This wall crosses the robot's chassis 70 mm behind the axle. Heights are from the ground, x from the centre line.

The tub inside is 367 mm wide, from its floor at 101.5 to its rim at 300, with 2.5 mm bend radii. Below a roof that meets the wall at about 286, both sides are dry. Above it, the wall parts the dry front from the wet rear and must seal to a removable cover. The cover's inside runs up at x = ±186 to 356, then slopes to the deck's underside at ±177, 382. We stock a push-on edge seal for 2.5 mm sheet with an 11 mm foam bead that likes a third of squeeze.

A battery 190 × 68 mm slides through, its middle at x = -19, its underside at 194. Two locating pins screw into M5 press nuts, which need 6.4 mm holes, at x = -124 and 86, height 225. Leads pass a 112 × 22 membrane plate at x = 78, height 303. The tank's cradle hangs on M5 screws at x = ±100, height 330, with about 80 N, three times that on bumps. A deck bracket, whose height varies a little, fixes at x = ±60, height 352. 300 a year.

One flat plate can do all of this, so it is laser-cut from 2.5 mm 5052, the gauge that the edge seal grips, and welded into the tub.

Above the rim its outline follows the cover at 7.5 mm. The 11 mm bead is then squeezed by 3.5 mm, or 32%. The outline's corners are rounded by 3 mm. The seal can follow the two shoulders, which turn by only 20°. It cannot follow the two top corners, which turn by 70°: the bead would stretch thin, and the gap there is 9.4 mm, which leaves at most 15% of squeeze. At these two the seal must be cut to a mitre and glued, so that the full bead reaches into the corner. The lower corners are cut off by 3 mm to clear the tub's bends.

The battery's opening is 193 × 69.5 mm, 1.5 mm of play a side and above. The bracket's holes are upright slots, 8 × 5.5 mm: the deck is drawn down on its seal first and the bracket tightened last, so they do not fight. These slots and the cradle's holes pierce the wall above the roof, so the flanges and screws there are bedded on liquid gasket. The lead opening lies wholly above the roof, where the dry and wet sides meet. Low down both sides are dry, so two 140 × 56 mm windows cost nothing and save about 100 g.

The model, in build123d:

```python
"""Bulkhead. Above the roof it is the dry bay's rear wall, and follows the cover; below, the battery passes through it."""

from build123d import *

WALL = 2.5
HALF = 186
FLOOR = 99
RIM = 300
BULKHEAD_Y = 70
BULB_GAP = 7.5
CABLE_SLOT_AT, CABLE_SLOT = (78, 303), (112, 22)
SILL = 186
SILL_LAP = 8
SKIRT_GROW, DECK_GROW = 2, -8
SHOULDER_Z = 356
DECK = 384
DECK_T = 2
TANK_Z = 345
CRADLE_SCREWS = [(x, TANK_Z - 15) for x in (-100, 100)]
STIFFENER_SCREWS = [(x, 352) for x in (-60, 60)]
STIFFENER_SLOT = 8
TYRE_D = 290
AXLE_Z = TYRE_D / 2
BATTERY_W = 190
BATTERY_H = 68
BATTERY_PLAY = 1.5
BATTERY_X = -19
BATTERY_Z = SILL + SILL_LAP
EAR_Z = 225
BATTERY_PINS = [(BATTERY_X + s * (BATTERY_W / 2 + 10), EAR_Z) for s in (-1, 1)]
CLEAR = {3: 3.4, 4: 4.5, 5: 5.5, 6: 6.6, 8: 9}
CLINCH = {3: (4.2, 6.3, 1.5), 4: (5.4, 7.9, 2), 5: (6.4, 8.7, 2), 6: (8.7, 11, 4)}  # hole, body, height
Y = Vector(0, 1, 0)
Z = Vector(0, 0, 1)
ON = (Align.CENTER, Align.CENTER, Align.MIN)
ADD = Mode.ADD
CUT = Mode.SUBTRACT


def at(point, way=Z, across=None):
    """A place whose z axis points along way."""
    return Plane(origin=tuple(point), z_dir=way, x_dir=across).location


def on_y(points, y):
    return [(x, y, z) for x, z in points]


def both(half):
    return -half, half


def boss(points, way, d, length, mode=ADD):
    with Locations(*[at(p, way) for p in points]):
        Cylinder(d / 2, length, align=ON, mode=mode)


def bore(points, way, d, depth):
    boss(points, way, d, depth, CUT)


def profile(points, plane=Plane.XZ):
    """A closed outline on the plane as a face, its normal along the plane's."""
    face = Face(Wire.make_polygon([plane.from_local_coords(p) for p in points]))
    return face if face.normal_at().dot(plane.z_dir) > 0 else -face


def window(plane, centre, size, r, depth):
    with BuildSketch(plane) as outline:
        with Locations(centre):
            RectangleRounded(*size, r)
    extrude(outline.sketch, depth, both=True, mode=CUT)


def inset(corners, amounts):
    """A counter-clockwise outline with each side moved inward."""
    lines = []
    for a, b, amount in zip(corners, corners[1:] + corners[:1], amounts):
        along = (Vector(b) - Vector(a)).normalized()
        lines.append((Vector(a) + Z.cross(along) * amount, along))
    return [p + u * ((q - p).cross(v).Z / u.cross(v).Z) for (p, u), (q, v) in zip(lines[-1:] + lines, lines)]


def under_cover(gap, r, y):
    """The cover's section at y, from the rim up, drawn in by gap."""
    half = [(HALF + SKIRT_GROW, RIM), (HALF + SKIRT_GROW, SHOULDER_Z), (HALF + DECK_GROW, DECK)]
    with BuildSketch(Plane.XZ.offset(-y)) as section:
        Polygon(*inset(half + [(-x, z) for x, z in half[::-1]], [DECK_T + gap] * 5 + [0]), align=None)
        fillet([v for v in section.vertices() if v.Y > RIM + 1], r)
    return section.sketch


inner, low, face = HALF - WALL, FLOOR + WALL, Plane.XZ.offset(-BULKHEAD_Y)
half, way = [(inner - 3, low), (inner, low + 3), (inner, RIM)], BATTERY_H + BATTERY_PLAY
with BuildPart() as wall:
    extrude(profile(half + [(-x, z) for x, z in half[::-1]], face), -WALL)
    extrude(under_cover(BULB_GAP, 3, BULKHEAD_Y), WALL, dir=Y)
    window(face, CABLE_SLOT_AT, CABLE_SLOT, 9, WALL + 1)
    window(face, (BATTERY_X, BATTERY_Z + way / 2), (BATTERY_W + 2 * BATTERY_PLAY, way), 2, WALL + 1)
    for x in both(80):
        window(face, (x, AXLE_Z), (140, 56), 15, WALL + 1)
    bore(on_y(CRADLE_SCREWS, BULKHEAD_Y), Y, CLEAR[5], WALL)
    with BuildSketch(face):
        with Locations(*STIFFENER_SCREWS):
            SlotOverall(STIFFENER_SLOT, CLEAR[5], rotation=90)
    extrude(amount=-WALL, mode=CUT)
    bore(on_y(BATTERY_PINS, BULKHEAD_Y), Y, CLINCH[5][0], WALL)

result = wall.part
```
